The sealed body behind the dial of a grill thermometer. Heights run forward from the front face of the connector's Ø13 head, which carries the body.

- Connector: D-shaped spigot Ø9, flat 3.7 mm below the axis, 0.6 mm high. The joint is smoke-tight and sets the body upright.
- A wave washer, 20.3 × 28 mm, needs a seat at -0.2 mm and must stay centred. It pushes with 22 N on a plate that turns at 1.1 mm.
- An Ø4 adjuster passes through 19.5 mm above the axis; its sealing ring bears at -0.2 mm.
- The dial, Ø71.2, turns between 2.4 and 6 mm with 0.1 mm of side play.
- The window gasket, Ø73 to Ø79.2, presses back at 12.1 mm. A metal rim of Ø79.2 bore closes over its support from behind.
- The housing's cup is Ø73.5 at -1.3 mm, widening to Ø74.8 at 10.7 mm.
- 170 °C, outdoors. Yearly need: 20,000.

This is a thin round cup with a flange, so it is drawn from 0.5 mm stainless 304, restruck, trimmed and then pierced. The steel welds to the connector and stands the weather.

The inside is Ø72, which leaves the dial 0.4 mm a side, well over its play. The outside is then Ø73 and enters the housing's cup. The flange is Ø79, just inside the closing rim. Its flat land, beyond a 1.5 mm mouth radius, takes most of the gasket's width.

The floor lies at the washer's seat. A boss in its middle rises 0.7 mm and tapers from Ø19.6 to Ø17.4, so it centres the washer's 20.3 mm bore. It stays 0.6 mm behind the turning plate.

The boss is pierced with a D-shaped hole, 0.05 mm larger than the spigot all round. Its flat clocks the case before welding. The adjuster's hole is Ø4.15.

The model, in FreeCAD:

```python
"""Case.

z = 0 is the front face of the floor, 0.2 mm behind the front face of the connector's head; +z points forward, +y up.
Levels (_Z) are measured from the crest of the metal rim round the window.
"""

from math import cos, radians, sin, sqrt, tan
import FreeCAD as App
import Part
from FreeCAD import Vector

BEZEL_T = 0.4
BEAD_R, LIP_R, BEAD_SLOPE = 2.4, 0.8, 60
GLASS_T = 3
GASKET_T = 1.2
GASKET_SQUEEZE = 0.25
LIP_Z = -(BEAD_R + LIP_R) * (1 - cos(radians(BEAD_SLOPE)))
GLASS_Z = LIP_Z - BEZEL_T - (GASKET_T - GASKET_SQUEEZE)
FLANGE_Z = GLASS_Z - GLASS_T - (GASKET_T - GASKET_SQUEEZE)
DIAL_T = 0.6
DIAL_Z = -16
MODULE = 0.5
PLATE_TEETH, PLATE_T = 60, 0.5
CROWN_H = 0.8
PINION_TEETH = 18
SCREW_HOLE = 4.15
WAVE_H = 1.3
SCREW_Y = MODULE * (PLATE_TEETH + PINION_TEETH) / 2
PLATE_Z = DIAL_Z - DIAL_T - CROWN_H - PLATE_T
CASE_D, CASE_T, MOUTH_R = 72, 0.5, 1.5
FLANGE_D, FLOOR_R = 79, 1.5
BOSS_D, BOSS_FOOT_D, BOSS_H, BOSS_R, BOSS_FOOT_R = 17.4, 19.6, 0.7, 1.5, 1  # it centres the wave washer
FLOOR_Z = PLATE_Z - WAVE_H
SPIGOT_D = 9
SPIGOT_FLAT = 3.7
SPIGOT_PLAY = 0.05


def rounded_face(corners):
    """A face from (point, radius) corners; radius 0 leaves a corner sharp."""
    points = [point for point, _ in corners]
    arcs = []
    ends = []
    for i, (point, radius) in enumerate(corners):
        if radius == 0:
            arcs.append(None)
            ends.append((point, point))
            continue
        a = (points[i - 1] - point).normalize()
        b = (points[(i + 1) % len(points)] - point).normalize()
        half = a.getAngle(b) / 2
        start = point + a * (radius / tan(half))
        end = point + b * (radius / tan(half))
        middle = point + (a + b).normalize() * (radius / sin(half) - radius)
        arcs.append(Part.Arc(start, middle, end).toShape())
        ends.append((start, end))

    edges = []
    for i, arc in enumerate(arcs):
        if arc:
            edges.append(arc)
        edges.append(Part.LineSegment(ends[i][1], ends[(i + 1) % len(ends)][0]).toShape())
    return Part.Face(Part.Wire(edges))


def sheet_section(face_points, radii, thickness):
    """The section of a round pressing, from its front face drawn outward."""
    face = [Vector(x, 0, z) for x, z in face_points]
    normals = [Vector((b - a).z, 0, -(b - a).x).normalize() for a, b in zip(face, face[1:])]
    back = [(face[0] + normals[0] * thickness, 0)]
    for point, radius, n1, n2 in zip(face[1:-1], radii, normals, normals[1:]):
        corner = point + (n1 + n2) * (thickness / (1 + n1.dot(n2)))
        back_radius = radius + thickness if n1.cross(n2).y < 0 else radius - thickness
        back.append((corner, back_radius))
    back.append((face[-1] + normals[-1] * thickness, 0))

    front = list(zip(face, [0, *radii, 0]))
    return rounded_face([*back, *reversed(front)])


def d_section(d, flat):
    """A circle with one flat, which faces -y."""
    x = sqrt((d / 2) ** 2 - flat**2)
    left, right = Vector(-x, -flat, 0), Vector(x, -flat, 0)
    arc = Part.Arc(left, Vector(0, d / 2, 0), right)
    return Part.Face(Part.Wire([arc.toShape(), Part.LineSegment(right, left).toShape()]))


depth = FLANGE_Z - FLOOR_Z
section = sheet_section(
    [(0, BOSS_H), (BOSS_D / 2, BOSS_H), (BOSS_FOOT_D / 2, 0), (CASE_D / 2, 0), (CASE_D / 2, depth),
     (FLANGE_D / 2, depth)],
    (BOSS_R, BOSS_FOOT_R, FLOOR_R, MOUTH_R),
    CASE_T,
)
spigot_hole = d_section(SPIGOT_D + 2 * SPIGOT_PLAY, SPIGOT_FLAT + SPIGOT_PLAY).extrude(Vector(0, 0, BOSS_H))
screw_hole = Part.makeCylinder(SCREW_HOLE / 2, 4 * CASE_T, Vector(0, SCREW_Y, -2 * CASE_T))

case = section.revolve(Vector(0, 0, 0), Vector(0, 0, 1), 360).cut(spigot_hole).cut(screw_hole)

result = case
Part.show(result)
```
